A locking unit holds a snow blade at its set angle by dropping a 12 mm pin into a slotted plate 6 mm thick. The part needed, one for the only machine, holds that unit in the blade's carrier. Let the slotted plate's top be zero, with heights upward. The carrier's two plates lie at 10 to 14 mm and 54 to 58 mm, and their holes will be cut to suit. The unit has an M20 × 1.5 body 58.5 mm long below its collar. Its pin is level with the body's end when drawn in, and stands out 10 mm, with a 1.5 mm chamfer, when locked. Drawn in, it must clear the moving plate; locked, its full diameter must pass right through. A push on the blade's tip puts 4.0 kN sideways on the pin at the slotted plate.

The pin's travel fixes the height. Of its 10 mm, 6 pass through the plate and 1.5 are chamfer, which leaves 2.5 mm of clearance when the pin is drawn in. So the tube starts 2.5 mm above the plate and ends at 61 mm, where the unit's collar seats. It is 58.5 mm long and threaded M20 × 1.5 throughout, so the body is held right down to the end where the pin is loaded.

The outside is 32 mm, which leaves a 6 mm wall round the thread. The 4.0 kN acts 13 mm below the lower carrier plate: 52 N·m on 2,700 mm³, or 19 MPa.

It is sawn from S235 round bar and welded through both plates. Drilling and tapping follow the welding, because heat would pull a finished thread out of shape.

The model, in CadQuery:

```python
"""Lock tube, standing on z = 0: its lower end, 2.5 mm above the slotted plate's top.

The height constants count from the ground, where that plate's top is at 71 mm.
"""

import cadquery as cq

PLATE = 6
BLADE_Z0 = 75
SHOE_T = 4
SWIVEL_PLATE_Z0 = BLADE_Z0 - SHOE_T - PLATE
LOCK_THREAD = 20
LOCK_TUBE_D, LOCK_Z = 32, (SWIVEL_PLATE_Z0 + PLATE + 2.5, 132)
LOCK_L = LOCK_Z[1] - LOCK_Z[0]

result = (
    cq.Workplane("XY")
    .circle(LOCK_TUBE_D / 2)
    .circle(LOCK_THREAD / 2)
    .extrude(LOCK_L)
)
```
